400 robots a year each need a straight link that keeps the wrist level. It is a rod with a cast steel eye at each end, and this part is the length between the eyes. The eye centres must lie 1,280 mm apart. Each eye has a 50.2 mm socket, open toward the other eye, whose floor lies 155 mm from the eye's centre and whose mouth lies at 235. A 12 mm cross bore passes through it at 195. The eyes are joined for good, and their distance must be right before that is done. At rest the payload pulls it with up to 6.5 kN; braking and knocks come on top and can also push. The rod is in the open and is hosed down.

A rod this long is weakest when it is pushed, so I put the metal in a tube: 50 mm outside with a 6 mm wall. Pinned over 1,280 mm it has a slenderness of 82, too stocky for Euler's formula in S355. By Johnson's, with a yield of 355 MPa, it would buckle at about 211 kN, some 32 times the load at rest. At the cross holes the stress is 6.5 kN on 685 mm², under 10 MPa. The rest is margin for braking and for a knock from a pallet.

S355 tube welds readily to cast steel. It is drawn 968 mm long, which leaves 1 mm free at each socket floor. I don't trust a saw cut with the rod's length, though. Two 12 mm cross holes, 39 mm from the ends and 890 apart, take pins through eyes and tube. Those pins hold the eyes at 1,280 mm and in one plane while they are welded.

A tube of 970 mm would just fill the space between the floors and leave the saw no room: cut long, it would meet them before the pins could enter. At 968 mm, give or take 1, with the holes midway between the ends, at least 0.5 mm stays free at each floor. The pins stay in, and they are hollow and slotted, so hosing would fill the tube through them and rust it from inside. So both ends of each pin are closed with sealant after welding.

The model, in CadQuery:

```python
"""Lower rod tube."""

import cadquery as cq

LOWER_ARM = 1280
DOWEL = 12
EYE_REACH = 235
EYE_SOCKET = 80
EYE_PIN = 195
LINK_TUBE = (50, 6)
END_GAP = 1  # from each socket floor, so that a tube sawn a little long still lets the pins enter
centres = LOWER_ARM

start = EYE_REACH - EYE_SOCKET + END_GAP
tube = (
    cq.Workplane("YZ", origin=(start, 0, 0))
    .circle(LINK_TUBE[0] / 2)
    .circle(LINK_TUBE[0] / 2 - LINK_TUBE[1])
    .extrude(centres - 2 * start)
)
pin_holes = (
    cq.Workplane("XZ")
    .pushPoints([(EYE_PIN, 0), (centres - EYE_PIN, 0)])
    .circle(DOWEL / 2)  # for hollow pins, sealed at both ends after welding
    .extrude(LINK_TUBE[0], both=True)
)

result = tube.cut(pin_holes)
```
